We need the body of a two-sided tube rack. Datum: mid-length, bench level; x along, z up; mm.

- Magnet bar, 95 × 10 × 22.3, top edges chamfered 1.5, lower 0.5: rests at z 6, slides out along x. A sprung 3 mm ball, 0.8 proud at its top centre, needs a click position.
- Eight height rings: 14.0 bores, 1 deep, then 14.9 clear; centres x ±9, ±27, y ±13.2, z 38.6, tops leaning 10° outward.
- Sixteen PCR tubes, from below: 6.2 holes, pitch 9, y ±9.7, z 3.7, leaning 10° toward the bar.
- Push-in feet, 3.3 stems: four above (x ±41, y ±13.2, grip 2.8), four below (x ±43, y ±12.4, z 3, grip 4.6).

Tubes must be visible. Closing a cap puts 70 N on a microtube tip at z 6. Wiped with ethanol. 3,000 a year.

Everything that guides the bar runs along x, so one extruded section can hold it all: floor, two rails, and a rib with sloping lips that leave 0.35 mm above the bar. Aluminium 6063-T6 extrudes well and, anodised, stands wiping.

Milled windows, 77.4 mm long, show the tubes and leave four posts of 8.8 mm. The floor between them carries the cap load. At the PCR holes next to the tip, a 12.4 × 3 mm strip sees 1,160 N·mm, or 62 MPa, well below yield.

The roof is 2.8 mm thick, square to the wells, to suit the upper feet. Each well keeps a 1 mm land and is undercut below. The underside is milled to two 10° slopes, so the PCR holes are drilled square to their surface.

A 5 mm drill passes through the floor and dimples the rib 0.6 mm deep for the ball. The end openings have 0.5 mm chamfers, which push the ball down as the bar enters.

The part in CadQuery (millimetres):

```python
"""Frame."""

import cadquery as cq
from math import cos, radians, sin, tan

LENGTH = 95
LEAN = 10  # of the roof's slopes, the deck's slopes and all wells
SLOPE = tan(radians(LEAN))
SIDE_Y, SIDE_STRAIGHT_Z = 21.6, 24
CROWN_Y, CROWN_Z, ROOF_T = 5.3, 40, 2.8
DECK_Z, FLOOR_Z, LEDGE_Z = 3, 6, 7.6
WAIST_Y, WAIST_Z = 16.8, 5.6
TOE_ROOT_Y, TOE_IN_Y, TOE_OUT_Y, TOE_Z, TOE_H = 17, 17.4, 20.3, 1.3, 2.3
INNER_Y, INNER_STRAIGHT_Z, INNER_FOOT_Y = 16.7, 21.5, 12.1
RAIL_IN_Y, RAIL_OUT_Y, RAIL_Z, RAIL_RUN, LEDGE_Y = 4.9, 7.1, 7.2, 0.7, 9.3
NECK_Y, NECK_Z, RIB_Y, RIB_Z, LIP_Z = 3.4, 33.1, 5.8, 29.5, 27.4
CORNER_R, BLEND_R, MOUTH_CHAMFER = 0.6, 1.2, 0.5
WINDOW_L, WINDOW_TOP_Z, WINDOW_Y, WINDOW_R = 77.4, 34.7, 8.5, 2.5
DECK_FLAT_Y = 6  # outside this flat the deck slopes, square to the PCR holes
DECK_SLOPE_W, RELIEF_DEPTH, RELIEF_W, RELIEF_R = 9.4, 6, 12, 3.2
PCR_D, PCR_PITCH, PCR_COUNT, PCR_OFFSET = 6.2, 9, 8, 3.8  # tube 0.2 at pitch 9; the offset runs along the slope
PCR_LEAD = 0.5  # leads the tube in and centres its rim
WELL_D, WELL_Y, WELL_PITCH, WELL_COUNT = 14, 13.2, 18, 4
WELL_LEAD, WELL_LAND, UNDERCUT_D, UNDERCUT_H = 0.2, 1, 14.9, 3  # below its land a well is undercut for the ring's barbs
SLEEVE_T = 10
SLEEVE_H = 22.3
TOP_CHAMFER = 1.5
SLEEVE_PLAY = 0.35  # under the rib; the plunger holds the sleeve down on the floor
FOOT_HOLE_D = 3.2
FOOT_LEAD = 0.4
ROOF_FOOT_X, DECK_FOOT_X, DECK_FOOT_Y = 41, 43, 12.4
DETENT_DRILL_D, DETENT_ANGLE, DETENT_DEPTH = 5, 118, 0.6  # a drill passes through the deck and dimples the rib for the ball
SIDES = (-1, 1)
WELL_XS = [(i - (WELL_COUNT - 1) / 2) * WELL_PITCH for i in range(WELL_COUNT)]
PCR_XS = [(i - (PCR_COUNT - 1) / 2) * PCR_PITCH for i in range(PCR_COUNT)]
SLEEVE_TOP = FLOOR_Z + SLEEVE_H
CEILING_Y, CEILING_Z = SLEEVE_T / 2 - TOP_CHAMFER, SLEEVE_TOP + SLEEVE_PLAY


def roof_z(y):
    return CROWN_Z - (y - CROWN_Y) * SLOPE


def on_roof(side):
    """A roof slope, along the row of wells; z points out of the wells."""
    return cq.Workplane(cq.Plane(
        origin=(0, side * WELL_Y, roof_z(WELL_Y)),
        xDir=(1, 0, 0),
        normal=(0, side * sin(radians(LEAN)), cos(radians(LEAN))),
    ))


def on_deck(side):
    """The inner edge of a deck slope; y runs outward, up the slope, and z out of the PCR holes."""
    return cq.Workplane(cq.Plane(
        origin=(0, side * DECK_FLAT_Y, DECK_Z),
        xDir=(-side, 0, 0),
        normal=(0, side * sin(radians(LEAN)), -cos(radians(LEAN))),
    ))


def prism(top, straight, foot, rest, corners, blends):
    """Extrudes a half section, as (y, z), whose side drops straight from its top and then curves in to its foot."""
    outline = (
        cq.Workplane("YZ")
        .moveTo(*top)
        .lineTo(*straight)
        .tangentArcPoint(foot, relative=False)
        .polyline(rest, includeCurrent=True)
        .close()
    )
    face = cq.Face.makeFromWires(outline.val())
    for points, radius in ((corners, CORNER_R), (blends, BLEND_R)):
        vertices = face.Vertices()
        picked = [min(vertices, key=lambda v: (v.Center() - cq.Vector(0, *point)).Length) for point in points]
        face = face.fillet2D(radius, picked)
    return cq.Workplane("YZ").add(face.outerWire()).toPending().extrude(LENGTH / 2, both=True)


def frame_body():
    """The extruded section. The sleeve slides on the floor, between two rails and the rib's two lips."""
    under = ROOF_T / cos(radians(LEAN))
    toe = [(TOE_ROOT_Y, DECK_Z), (TOE_IN_Y, TOE_Z), (TOE_OUT_Y, TOE_Z), (TOE_OUT_Y, TOE_Z + TOE_H), (WAIST_Y, WAIST_Z)]
    eave, crown = (SIDE_Y, roof_z(SIDE_Y)), (CROWN_Y, CROWN_Z)
    floor = [(RAIL_IN_Y, FLOOR_Z), (RAIL_IN_Y + RAIL_RUN, RAIL_Z), (RAIL_OUT_Y - RAIL_RUN, RAIL_Z), (RAIL_OUT_Y, FLOOR_Z),
             (LEDGE_Y, FLOOR_Z), (LEDGE_Y, LEDGE_Z), (INNER_FOOT_Y, LEDGE_Z)]
    rib = [(INNER_Y, roof_z(INNER_Y) - under), (NECK_Y, roof_z(NECK_Y) - under), (NECK_Y, NECK_Z), (RIB_Y, RIB_Z)]
    lip = [(RIB_Y, LIP_Z), (CEILING_Y + CEILING_Z - LIP_Z, LIP_Z), (CEILING_Y, CEILING_Z)]
    outside = prism(
        eave, (SIDE_Y, SIDE_STRAIGHT_Z), toe[-1],
        [*toe[-2::-1], (0, DECK_Z), (0, CROWN_Z), crown],
        [*toe, eave], [crown],
    )
    inside = prism(
        rib[0], (INNER_Y, INNER_STRAIGHT_Z), floor[-1],
        [*floor[-2::-1], (0, FLOOR_Z), (0, CEILING_Z), *lip[::-1], *rib[:0:-1]],
        [*floor, *lip], rib,
    )
    return outside.cut(inside).mirror("XZ", union=True)


frame = frame_body()
ends = frame.faces("|X").vals()
mouths = [edge for end in ends for wire in end.innerWires() for edge in wire.Edges()]
frame = frame.newObject(mouths).chamfer(MOUTH_CHAMFER)

window = cq.Sketch().rect(WINDOW_L, WINDOW_TOP_Z - FLOOR_Z).vertices().fillet(WINDOW_R)
relief = cq.Sketch().rect(WINDOW_L, RELIEF_W).vertices().fillet(RELIEF_R)
for side in SIDES:
    # window
    frame = (
        frame.copyWorkplane(cq.Workplane("XZ", origin=(0, side * WINDOW_Y, (FLOOR_Z + WINDOW_TOP_Z) / 2)))
        .placeSketch(window)
        .cutBlind(-side * SIDE_Y)
    )
    # deck slope and relief through the toe
    frame = (
        frame.copyWorkplane(on_deck(side))
        .center(0, (DECK_SLOPE_W + RELIEF_W) / 2)
        .rect(WINDOW_L, DECK_SLOPE_W + RELIEF_W)
        .cutBlind(RELIEF_DEPTH)
    )
    frame = (
        frame.copyWorkplane(on_deck(side))
        .pushPoints([(0, DECK_SLOPE_W + RELIEF_W / 2)])
        .placeSketch(relief)
        .cutBlind(-RELIEF_DEPTH)
    )
    # PCR holes
    frame = (
        frame.copyWorkplane(on_deck(side))
        .pushPoints([(x, PCR_OFFSET) for x in PCR_XS])
        .cskHole(PCR_D, PCR_D + 2 * PCR_LEAD, 90, RELIEF_DEPTH)
    )
    # wells
    frame = (
        frame.copyWorkplane(on_roof(side))
        .pushPoints([(x, 0) for x in WELL_XS])
        .cskHole(WELL_D, WELL_D + 2 * WELL_LEAD, 90, ROOF_T)
    )
    frame = (
        frame.copyWorkplane(on_roof(side).workplane(offset=-WELL_LAND))
        .pushPoints([(x, 0) for x in WELL_XS])
        .circle(UNDERCUT_D / 2)
        .cutBlind(-UNDERCUT_H)
    )
    # foot holes in the roof
    frame = (
        frame.copyWorkplane(on_roof(side))
        .pushPoints([(-ROOF_FOOT_X, 0), (ROOF_FOOT_X, 0)])
        .cskHole(FOOT_HOLE_D, FOOT_HOLE_D + 2 * FOOT_LEAD, 90, 2 * ROOF_T)
    )

# foot holes in the deck
frame = (
    frame.copyWorkplane(cq.Workplane(cq.Plane(origin=(0, 0, DECK_Z), xDir=(1, 0, 0), normal=(0, 0, -1))))
    .rarray(2 * DECK_FOOT_X, 2 * DECK_FOOT_Y, 2, 2)
    .cskHole(FOOT_HOLE_D, FOOT_HOLE_D + 2 * FOOT_LEAD, DETENT_ANGLE, 2 * (LEDGE_Z - DECK_Z))
)

# the hole in the deck and the dimple in the rib
apex, r = CEILING_Z + DETENT_DEPTH, DETENT_DRILL_D / 2
drill = (
    cq.Workplane("XZ")
    .polyline([(0, 0), (r, 0), (r, apex - r / tan(radians(DETENT_ANGLE / 2))), (0, apex)])
    .close()
    .revolve(360, (0, 0, 0), (0, 1, 0))
)
frame = frame.cut(drill)

result = frame
```
